This part holds the two bearings of a laser tracker's vertical axis. The axis must repeat to about 10 µrad from 0 to 40 °C, with a warm motor just below. Heights are from the head's underside.

The bearings are angular contact, 35 × 62 × 14 mm, grade P4, with a light preload of their own, back to back, at 82 to 96 mm and 138 to 152 mm. Their inner rings sit on a 420 stainless shaft, with a 420 spacer of 42.01 mm between them.

The aluminium base below offers a 72 mm bore up to a face at 93 mm, a 98.4 mm recess above that face, and six M4 threads, 8 mm deep, on a 43 mm radius. A cover that turns with the head passes at 102 mm and has an 80 mm hole. The shaft's flange turns at 155 mm.

The axis carries 10 kg. A 25 N shove at 477 mm puts 173 N on the upper bearing. We make 500 a year.

Over the bearings' 56 mm spacing, 10 µrad is 0.56 µm, so the fits have to hold as the motor warms up. Seats bored straight into the aluminium base would open about 0.015 mm more than the 62 mm rings over 20 °C, and the bearings would float. This separate sleeve is 420 stainless, like shaft and spacer, so fits and preload move together.

It is turned, and the two seats are then ground 0.002 mm under the measured rings. Reliefs 2 mm wide at the shoulders let the wheel run out. The shoulders are 42 mm apart; the spacer's extra 0.01 mm takes off the preload that the tight fits add, so the pair keeps its own light one.

The neck is 76 mm across, which leaves 7 mm of wall round the upper bearing and 2 mm to the turning cover. A 71.96 mm pilot centres the part in the base, and an 8 mm flange bolts it down. The screw heads are sunk 4.5 mm, because the cover passes 1 mm above.

The part in build123d (millimetres):

```python
"""Bearing cartridge. Of the same steel as shaft and spacer, so that the pair's fits and preload hold when the motor warms it."""

import math
from build123d import *

SLIP = 0.04  # play of a pilot or hub, on the diameter
CLEAR = {2: 2.2, 2.5: 2.7, 3: 3.4, 4: 4.5, 5: 5.5, 6: 6.6}
HEAD_BORE = 8  # round the head of an M4 screw
BASE_TOP = 101
NECK_D, NECK_TOP = 76, 152
CARTRIDGE_FLANGE_D, CARTRIDGE_Z, CARTRIDGE_PILOT, CARTRIDGE_SCREW_R, CARTRIDGE_SCREW_Z = 98, 93, 72, 43, 96.5  # the neck is a steel cartridge
AZ_BEARING, AZ_LOWER_Z = (35, 43.6, 62, 14), 82  # 7007, back to back: bore, inner ring, outside, width
AZ_UPPER_Z = NECK_TOP - AZ_BEARING[3]
SEAT_OVER, UNDERCUT = 0.002, (2, 0.3)  # a precision bearing's seat is ground to its measured ring, this much tight; a relief's width and depth
DOWN = (Align.CENTER, Align.CENTER, Align.MAX)


def circle_of(r, count, start=0):
    turns = [math.radians(start + 360 * k / count) for k in range(count)]
    return [(r * math.cos(a), r * math.sin(a)) for a in turns]


def at_z(z, way=1):
    """A level face that looks up or down; its x is the piece's."""
    return Plane((0, 0, z), (1, 0, 0), (0, 0, way))


def outline(points, plane=Plane.XZ):
    """A closed sketch through (u, v) or (u, v, corner radius)."""
    with BuildSketch(plane) as sketch:
        with BuildLine():
            Polyline([p[:2] for p in points], close=True)
        make_face()
        for u, v, radius in (p for p in points if len(p) == 3):
            fillet(sketch.vertices().sort_by_distance((u, v, 0))[0], radius)
    return sketch.sketch


def on(face, points):
    """Places on a plane, or in a frame."""
    frame = face.location if isinstance(face, Plane) else face
    return [frame * Pos(*p) for p in points]


def drill(face, points, d, depth):
    with Locations(*on(face, points)):
        Cylinder(d / 2, depth, align=DOWN, mode=Mode.SUBTRACT)


def groove(rs, zs):
    revolve(outline([(rs[0], zs[0]), (rs[1], zs[0]), (rs[1], zs[1]), (rs[0], zs[1])]), mode=Mode.SUBTRACT)


seat, pilot, rim, neck = (AZ_BEARING[2] - SEAT_OVER) / 2, (CARTRIDGE_PILOT - SLIP) / 2, CARTRIDGE_FLANGE_D / 2, NECK_D / 2
low, lower_top = AZ_LOWER_Z - 2, AZ_LOWER_Z + AZ_BEARING[3]
with BuildPart() as cartridge:
    revolve(outline([(pilot - 0.5, low), (pilot, low + 1), (pilot, CARTRIDGE_Z), (rim, CARTRIDGE_Z, 0.5), (rim, BASE_TOP, 0.5), (neck, BASE_TOP, 0.8), (neck, NECK_TOP, 1), (seat + 0.4, NECK_TOP),
                     (seat, NECK_TOP - 1), (seat, AZ_UPPER_Z), (seat - 3, AZ_UPPER_Z), (seat - 3, lower_top), (seat, lower_top), (seat, AZ_LOWER_Z), (seat + 0.7, low)]))
    for z in (lower_top - UNDERCUT[0], AZ_UPPER_Z):  # for the grinding wheel
        groove((seat, seat + UNDERCUT[1]), (z, z + UNDERCUT[0]))
    drill(at_z(BASE_TOP), circle_of(CARTRIDGE_SCREW_R, 6), CLEAR[4], BASE_TOP - CARTRIDGE_Z)
    drill(at_z(BASE_TOP), circle_of(CARTRIDGE_SCREW_R, 6), HEAD_BORE, BASE_TOP - CARTRIDGE_SCREW_Z)

result = cartridge.part
```
